The back of a toy robot's round helmet opens for the cells, and this part closes it. The opening is cut upright 19 mm behind the body's axis and level at a height of 114.5 mm, both on the middle line; a draft of 0.6° widens it by some 0.4 mm at each of these cuts towards the sides. It is about 82 mm wide and 56 mm high, and the outside must carry on the helmet's curve to some 42 mm behind the axis. In the level ledge, on the middle line and about 25 mm behind the axis, is a notch 8.4 mm wide. At a height of 165 mm the battery box offers a boss with a pilot hole 22.4 mm behind the axis, for a 2.3 × 8 mm screw with a 0.5 mm retaining washer. Three AA cells lie across, 14.7 mm apart, with their backs 19.75 mm behind the axis. They must not jump out in a fall. An adult opens the door with a screwdriver, and a child must not be able to. Yearly number: 200,000.

One screw is enough if the other edge hooks in. A tab 7.6 mm wide and 1.5 mm thick reaches 2.4 mm below the level edge into the ledge's notch. To open, the screw comes out, the door lifts by 3 mm and comes away to the back.

The screw's seat lies deep inside the curved back, so a well of 7.2 mm leads down to it and ends in a floor of 1.5 mm. The head is sunk 2.5 mm on its axis, but the back slopes, and at the head's upper rim only some 0.5 mm is left. A child's finger can touch it there, but can't turn it without a screwdriver. Between floor and boss there is 0.5 mm for the retaining washer, which keeps the screw in the door.

Two upright ribs stand 13 mm either side of the middle. They end 0.3 mm behind the cells and are 35 mm high, so they cross all three and hold them in a fall, yet don't press on them in use.

The skin is 1.5 mm of ABS in the helmet's colour, with a gap at its edges that grows from 0.1 mm at the top, on the middle line, to some 0.5 mm at the sides, as the opening is drafted that way and the door's edge is not. The door's lower edge also rises by some 0.2 mm towards the back, so the gap there is some 0.3 mm on the middle line. It is moulded, and the core reaches past the lower edge to form the hook without a slide.

CAD program (CadQuery, mm):

```python
"""Battery door. The back of the helmet. Its tab hooks into the shells' ledge, and two ribs hold the cells."""

import math
import cadquery as cq

WALL = 1.5
RIB = 1.25
DRAFT, FINE_DRAFT = 1, 0.6
PLAY = 0.1  # a side, between moulded pieces
SCREW_HOLE = 2.5
HEAD_HOLE = 4.8
WELL = 7.2
HEAD_Z, HEAD_LEAN, HEAD_FULL = 136, 4, 2.35
HEAD_ROWS = [(-38.2, 34, -22.9, 22.9), (-37.5, 36.4, -24.8, 24.8), (-36, 38.7, -26.5, 26.5), (-33, 39.9, -27.6, 27.6),
             (-27, 41.4, -30.1, 30.1), (-17, 43.7, -34, 34.4), (-5, 45, -36.6, 37.4), (6, 44.4, -37, 38.1), (18, 41.2, -34.6, 35.4),
             (28, 35.2, -29, 29.4), (36, 25, -20.5, 20.5), (40.5, 14, -11.5, 11.5), (42, 4, -3.3, 3.3)]
FACE_LIP = 2
DOOR_Y, DOOR_Z, DOOR_SCREW_Y, DOOR_SCREW_Z, DOOR_TAB_Y, DOOR_TAB_W = 19, 114.5, 22.9, 165, 24, 8
CELL_D = 14.3
CELL_PITCH = 14.7
CELL_Y = 12.6


def slope(angle):
    return math.tan(math.radians(angle))


def along_y(y, x=0, z=0):
    return cq.Plane(origin=(x, y, z), xDir=(-1, 0, 0), normal=(0, 1, 0))


def bar(at, w, h, length, draft=FINE_DRAFT):
    less = 2 * length * slope(draft)
    return cq.Workplane(at).rect(w, h).workplane(offset=length).rect(w - less, h - less).loft(ruled=True)


def turned_at_screw(profile):
    """The solid of revolution about the door screw's axis, from corners (radius, height)."""
    at = cq.Plane(origin=(0, DOOR_SCREW_Y, DOOR_SCREW_Z), xDir=(-1, 0, 0), normal=(0, 0, -1))
    return cq.Workplane(at).polyline(profile).close().revolve(360, (0, 0, 0), (0, 1, 0))


def peg(d, length, draft=FINE_DRAFT):
    return turned_at_screw([(0, 0), (d / 2, 0), (d / 2 - length * slope(draft), length), (0, length)])


def well(floor, depth):
    """The room of the sunk screw: its hole through floor, and its head's bore."""
    mouth = HEAD_HOLE / 2 + depth * slope(FINE_DRAFT)
    return turned_at_screw([(0, -1), (SCREW_HOLE / 2, -1), (SCREW_HOLE / 2, floor), (HEAD_HOLE / 2, floor), (mouth, depth), (0, depth)])


def spaced(rows, count):
    """count rows at even steps, on curves that pass through the given ones and never overshoot."""
    pairs = list(zip(rows, rows[1:]))
    steps = [math.hypot(b[0] - a[0], max(abs(v - u) for u, v in zip(a[1:], b[1:]))) for a, b in pairs]
    rates = [[(v - u) / h for u, v in zip(a, b)] for (a, b), h in zip(pairs, steps)]
    leans = [rates[0], *([2 * p * q / (p + q) if p * q > 0 else 0 for p, q in zip(a, b)] for a, b in zip(rates, rates[1:])), rates[-1]]
    run, out = [0], []
    for step in steps:
        run.append(run[-1] + step)
    for i in range(count):
        s = run[-1] * i / (count - 1)
        k = min(sum(r <= s for r in run), len(steps)) - 1
        t, h = (s - run[k]) / steps[k], steps[k]
        out.append([(1 - t) ** 2 * ((1 + 2 * t) * a + t * h * p) + t * t * ((3 - 2 * t) * b + (t - 1) * h * q)
                    for a, b, p, q in zip(rows[k], rows[k + 1], leans[k], leans[k + 1])])
    return out


def inside(rows, wall, first, last, count, ways):
    """Rows that lie wall inside the given ones, from first to last; ways says which way each size shrinks."""
    if not wall:
        return spaced(rows, count)
    fine, out = spaced(rows, 400), []
    for at in [first, *(r[0] for r in fine[::10] if first + 0.2 < r[0] < last - 0.1), last]:
        near = [(r, math.sqrt(wall * wall - (r[0] - at) ** 2)) for r in fine if abs(r[0] - at) < wall]
        out.append([at, *(way * min(way * r[i] - d for r, d in near) for i, way in enumerate(ways, 1))])
    return spaced(out, count)


BAY_H = 3 * CELL_PITCH + 0.2
BAY_Z = DOOR_Z + BAY_H / 2
HEAD_AT = cq.Location((0, 0, HEAD_Z), (1, 0, 0), HEAD_LEAN)


def helmet_point(angle, full=HEAD_FULL):
    """A point of the helmet's half section, which leans away from the seam."""
    x, y = math.cos(math.radians(angle)), math.sin(math.radians(angle))
    size = (abs(x) ** full + abs(y) ** full) ** (1 / full)
    x, y = x / size, y / size
    return x, 0.5 + 0.5 * y * (1 - 0.03 * x * (1 - x))


def head_body(wall=0):
    """The left half of the head lofted along y through its rows (y, half width, bottom, top), or the room that a wall leaves in it.
    It reaches a little past the seam, and sweeps back from it for draft."""
    shape = [helmet_point(a) for a in range(-90, 91, 15)]
    first, last = HEAD_ROWS[0][0] + FACE_LIP * wall / WALL, HEAD_ROWS[-1][0] - wall
    past, wires = 0.2 + wall / 4, []
    for y, half_width, low, high in inside(HEAD_ROWS, wall, first, last, 40, (1, -1, 1)):
        spots = []
        for u, v in shape:
            x = u * (half_width + past) - past
            spots.append(cq.Vector(x, y + x * slope(DRAFT), low + v * (high - low)))
        wires.append(cq.Wire.assembleEdges([
            cq.Edge.makeSpline(spots, parameters=list(range(len(spots)))),
            cq.Edge.makeLine(spots[-1], spots[0]),
        ]))
    return cq.Workplane(obj=cq.Solid.makeLoft(wires).moved(HEAD_AT))


door_room = (
    cq.Workplane("YZ")
    .polyline([(DOOR_Y + PLAY, DOOR_Z + PLAY), (60, DOOR_Z + PLAY + 0.45), (60, 190), (DOOR_Y + PLAY, 190)])
    .close()
    .extrude(60)
)

half = head_body().cut(head_body(WALL))
ribs = [
    bar(along_y(CELL_Y + CELL_D / 2 + 0.3, 13, BAY_Z), RIB, 2 * CELL_PITCH + 6, 24, -FINE_DRAFT),
    peg(WELL, 16, -FINE_DRAFT),
    bar(along_y(DOOR_TAB_Y, 0, DOOR_Z + 0.7), DOOR_TAB_W, 2, 14, -FINE_DRAFT),
]
rib_room = head_body(WALL / 2)
for rib in ribs:
    half = half.union(rib.intersect(rib_room))
half = half.intersect(door_room)

tab = cq.Workplane(along_y(DOOR_TAB_Y, 0, DOOR_Z - 0.6)).rect(DOOR_TAB_W - 0.4, 3.6).extrude(WALL)
door = half.mirror("YZ", union=True).union(tab).cut(well(WALL, 20))

result = door
```
